- Job: the straight body of an ultra-high-vacuum cross. It carries everything else.
- Datum: the tube's centre. At each end it enters a welded socket of 63.75 mm bore, whose shoulder lies 76 mm from the datum. Beyond the shoulder the passage is 60.3 mm across.
- Two branch tubes of 35 mm bore face each other on one cross axis through the datum. Their saddles are cut to suit this tube's outside.
- All seams are welded from inside, without filler.
- A loose ring of 67 mm bore slides along the outside.
- Load: 1 bar of air from outside, vacuum inside, with a margin of at least 5 against collapse.
- Temperature: -200 to 450 °C.
- The shop stocks 65 mm tube, but no inch sizes.
- 300 a year.

The sockets set the outside: 63.5 mm leaves 0.25 mm of play on the diameter, and 1.75 mm a side under the loose ring. The 65 mm stock is skimmed to that size on the lathe.

A 60.3 mm bore runs flush with the port mouths and leaves a 1.6 mm wall. As a long plain tube at 450 °C it would buckle at about 2.2 x 170,000 x (1.6/61.9)³ = 6.5 MPa, but it yields sooner, at about 2 x 95 x 1.6/61.9 = 4.9 MPa, some 49 times the load. The area round the holes is still to be tested.

The length is 152 mm, from shoulder to shoulder, with square ends for the socket seams. One 35 mm hole is milled through each side, equal to the branch bore, so the inner seam can melt its edge into the branch without leaving a step.

Stainless steel 304 welds without filler, and stays tough in the cold and sound at baking heat.

The model, in FreeCAD:

```python
"""Main tube."""

import FreeCAD as App
import Part
from FreeCAD import Vector

HEIGHT = 171.0  # between the large faces
# CF63 flange
LARGE_TUBE = 63.5
LARGE_BORE = 60.3
LARGE_SETBACK = 9.5
# CF40 (DN35) flange
SMALL_BORE = 35.0
MAIN_LENGTH = HEIGHT - 2 * LARGE_SETBACK

base = Vector(0, 0, -MAIN_LENGTH / 2)
tube = Part.makeCylinder(LARGE_TUBE / 2, MAIN_LENGTH, base)
tube = tube.cut(Part.makeCylinder(LARGE_BORE / 2, MAIN_LENGTH, base))
tube = tube.cut(Part.makeCylinder(
    SMALL_BORE / 2, 2 * LARGE_TUBE, Vector(-LARGE_TUBE, 0, 0), Vector(1, 0, 0)))

result = tube.removeSplitter()
Part.show(result)
```
